- Front cover for the lower part of an electrics tower. Mains parts lie behind it, so it must need a tool to open.
- Datum: the tower's middle plane for x, the floor for z.
- Side posts: inner faces at x ±224.5.
- Below: a frame rail with its top at z 133.
- Above: a separate name strip with its lower edge at z 798.5. The joint between the two is in plain view.
- A steel ledge, 18 wide, runs up each post. Both ledges face forward, 16.2 behind the frame's front, and are tapped M4 at x ±216, z 141.5, 466.2 and 790.9.
- Nothing hangs on the panel; it meets only knocks from feet and knees.
- The frame and its ledges are earthed. The panel has no earth wire, so its screws must earth it.
- Ordinary laboratory air.
- Yearly number: 40.

The ledges support both sides over their whole height, so only the top and bottom edges need stiffening of their own. These two are folded back 14 mm; the sides stay flat and lie on the ledges. The folds are 406 mm long and end 3.5 mm short of the ledges, so the panel goes straight in from the front.

It is 446 mm wide and 663.4 mm high. That leaves 1.5 mm at the posts and the bottom rail, but only 0.6 mm under the name strip, where a wider joint would show.

Six 4.5 mm holes take M4 screws, three to a side. The middle pair halves the free length of each edge to 325 mm, so a knock can't spring the thin sheet off its ledge. The material is DC01, 1.21 mm thick, laser cut, folded and powder coated, which needs no tool of its own.

Powder insulates, so the seats of the six screws are masked before coating, 8 mm across like the screws' heads. Bare metal there earths the panel through the screws to the ledges, whose threads must be free of paint too. Without this, a loose mains wire could make the cover live.

The model, in build123d:

```python
"""Lower front panel.

The origin is the middle of its outer face, 466.2 above the floor: x to the right, y up, z out to the front.
Points of the machine count x from the frame's left side, y from its front to the rear and z from the floor.
"""

from build123d import *

Y = Vector(0, 1, 0)
Z = Vector(0, 0, 1)
ORIGIN = Vector(0, 0, 0)
UP = (Align.CENTER, Align.CENTER, Align.MIN)
CUT = Mode.SUBTRACT
SIDES = (-1, 1)
CLEAR = {3: 3.4, 4: 4.5, 5: 5.5, 6: 6.6}
WIDTH = 1130
HEIGHT = 1250
BAY_W = 605
FRAME_Z = 95
TUBE = 38
PANEL_T = 1.21
TAB_T = 4.76
SILL_Z = FRAME_Z + TUBE
EAVE_Z = HEIGHT - TUBE
TOWER_OPEN = WIDTH - BAY_W - 2 * TUBE
TOWER_X = (BAY_W + WIDTH) / 2
GAP = 1.5
PANEL_FOLD = 14
TAB = 20
FRONT_BACK = 15
FRONT_SCREW_IN = 7
STRIP_Z, STRIP_H, STRIP_GAP = 840, 83, 0.6


def place(origin, z=Z, x=None):
    """A place whose z and x axes point as given."""
    return Plane(origin, x_dir=x, z_dir=z).location


def on_wall(origin, outward):
    """A place on an upright face: z outward, y up."""
    return place(origin, outward, Z.cross(outward))


def seen_from(where, point):
    """A point of the machine in the coordinates of a place."""
    return Plane(where).to_local_coords(Vector(point))


def block(xs, ys, zs, mode=Mode.ADD):
    with Locations((min(xs), min(ys), min(zs))):
        Box(*(abs(b - a) for a, b in (xs, ys, zs)), align=Align.MIN, mode=mode)


def rod(d, length, way, *starts, mode=Mode.ADD):
    with Locations(*[place(start, way) for start in starts or [ORIGIN]]):
        Cylinder(d / 2, length, align=UP, mode=mode)


def drill(d, depth, way, *starts):
    rod(d, depth, way, *starts, mode=CUT)


def slab(w, h, r, z0, z1, mode=Mode.ADD, at=(0, 0)):
    """A rectangle with round corners, from z0 to z1."""
    with BuildSketch(Plane.XY.offset(z0)) as outline:
        with Locations(at):
            RectangleRounded(w, h, r)
    extrude(outline.sketch, z1 - z0, mode=mode)


def folded(plane, points, t, wide):
    """Sheet whose middle runs through the points, bent to an inside radius of one thickness."""
    with BuildSketch(plane) as section:
        with BuildLine():
            FilletPolyline(*points, radius=1.5 * t)
        trace(line_width=t)
    extrude(section.sketch, wide / 2, dir=plane.z_dir, both=True)


def tray(w, h, t, fold, ear=0, turns=(0, 90, 180, 270)):
    """A panel with its face on z = 0 and its edges folded back; ears are flat corners that take the screws."""
    root = 2.5 * t
    if ear:
        slab(w, h, 1, -t, 0)
    else:
        block((root - w / 2, w / 2 - root), (root - h / 2, h / 2 - root), (-t, 0))
    for turn in turns:
        along, out = (w, h / 2) if turn % 180 == 0 else (h, w / 2)
        length = along - 2 * (ear or root)
        if ear:
            with Locations(Rot(0, 0, turn) * Pos(0, out, 0)):
                Box(length + 2 * t, 2 * root, 4 * t, mode=CUT)  # bend reliefs
        folded(Plane.YZ.rotated((0, 0, turn)), [(out - root, -t / 2), (out - t / 2, -t / 2), (out - t / 2, -fold)], t, length)


FRONT_W = TOWER_OPEN - 2 * GAP
FRONTS = {  # lower edge, upper edge, rows of screws
    "Lower front panel-1": (SILL_Z + GAP, STRIP_Z - STRIP_H / 2 - STRIP_GAP, 3),
    "Name strip-1": (STRIP_Z - STRIP_H / 2, STRIP_Z + STRIP_H / 2, 2),
    "Screen panel-1": (STRIP_Z + STRIP_H / 2 + STRIP_GAP, EAVE_Z - GAP, 2),
}
FRONT_AT = {name: on_wall((TOWER_X, FRONT_BACK, (z0 + z1) / 2), -Y) for name, (z0, z1, _) in FRONTS.items()}
FRONT_SCREWS = [(name, Vector(TOWER_X + side * (FRONT_W / 2 - FRONT_SCREW_IN), FRONT_BACK, z0 + FRONT_SCREW_IN + row * (z1 - z0 - 2 * FRONT_SCREW_IN) / (rows - 1)))
                for name, (z0, z1, rows) in FRONTS.items() for row in range(rows) for side in SIDES]


def pierce(where, d, *points):
    """Holes through a panel at points of the machine."""
    drill(d, TAB_T, -Z, *[seen_from(where, point) for point in points])


def front_panel(name):
    z0, z1, _ = FRONTS[name]
    tray(FRONT_W, z1 - z0, PANEL_T, PANEL_FOLD, ear=TAB, turns=(0, 180))
    pierce(FRONT_AT[name], CLEAR[4], *[screw for owner, screw in FRONT_SCREWS if owner == name])


with BuildPart() as panel:
    front_panel("Lower front panel-1")

result = panel.part
```
